- Guides one finger tendon through the nylon roof of a robot hand's carpal tunnel.
- The roof is 13 mm thick along the tendon, with a straight 2.2 mm bore, chamfered to 2.5 mm at the finger-side face. Datum: the bore's axis, from the wrist-side face (0) to the finger-side face (13).
- The nearest neighbouring bore is 3 mm away, centre to centre, and gets the same kind of guide.
- Tendon: 0.4 mm polyethylene braid, pulled with up to 88 N. It slides about 26 mm each way in every grasp, a few hundred times a day.
- It bends by up to 7 degrees at the wrist-side mouth and about 20 degrees at the finger-side mouth.
- The guide must not walk out with the tendon. It runs dry, indoors.
- 80 a year.

Friction here costs grip, and the braid would saw into bare nylon. The liner is a turned stainless steel bush, 2 mm outside and 1 mm inside. It passes the 2.2 mm bore freely and leaves the 0.4 mm tendon loose, and the braid slides well on polished steel without grease.

The sliding tendon drags the bush both ways. The loaded tendon drags it toward the wrist, onto a flange at the finger side, 0.5 mm thick. Epoxy in the bore holds it against the weaker drag back. A flange of 2.8 mm is wider than the bore, yet leaves 0.2 mm to the next one, 3 mm away.

PTFE tube slides well too and is bought ready, but it is too soft. Where the tendon bends by 20 degrees, 88 N presses it on the mouth with 2 x 88 x sin 10° = 31 N. Even on an edge rounded to 3 mm that is 88 / (3 x 0.4) = 73 MPa, and PTFE yields at about 10. The braid would saw through the 0.5 mm wall into the nylon. Stainless steel yields only at about 200.

A plain cone of 24 degrees would let the braid clear the outer rim, but the braid would turn on the sharp edge where the cone meets the bore. So both mouths are rounded to a radius of 3 mm and polished. A much tighter edge would fray the running braid. The finger-side mouth is rounded through 30 degrees, which opens it to 1.8 mm. At the wrist side, which has no flange, that would leave a rim of only 0.1 mm. The tendon bends by no more than 7 degrees there, so that mouth is rounded through 19, which opens it to 1.3 mm and leaves a rim of 0.3 mm.

The bush is pushed in from the finger side, with epoxy on its outside, before the tendon is threaded. With a second flange it could not be pushed through. A PTFE tube would need its second flange formed in place. But PTFE keeps a flange only if it is formed near 300 degrees C, and the roof's nylon, PA12, melts at about 180. The steel bush needs no heat.

The part in CadQuery (millimetres):

```python
"""Liner."""

import cadquery as cq

TUNNEL_Z = (140, 153)
LINER_D = 2
LINER_BORE = 1
FLANGE_D, FLANGE_T = 2.8, 0.5         # a liner's flange, on the finger side
BELL_R, BELL_RUN = 3, (1, 1.5)        # its mouths are rounded for the braid: radius, and depth at the wrist side and the finger side
THUMB_LINER_L = 15


def liner_length(name):
    """Under its flange."""
    return THUMB_LINER_L if name == "thumb O" else TUNNEL_Z[1] - TUNNEL_Z[0]


def liner(length):
    """A bush turned from stainless steel, with polished mouths. It goes in from the finger side and is held with epoxy."""
    top, r, (low, high) = length + FLANGE_T, LINER_BORE / 2, BELL_RUN
    rise = lambda run: BELL_R - (BELL_R ** 2 - run ** 2) ** 0.5
    return (
        cq.Workplane("XZ")
        .moveTo(r, low)
        .radiusArc((r + rise(low), 0), -BELL_R)
        .lineTo(LINER_D / 2, 0)
        .lineTo(LINER_D / 2, length)
        .lineTo(FLANGE_D / 2, length)
        .lineTo(FLANGE_D / 2, top)
        .lineTo(r + rise(high), top)
        .radiusArc((r, top - high), -BELL_R)
        .close()
        .revolve(360, (0, 0), (0, 1))
    )


result = liner(liner_length("index F"))
```
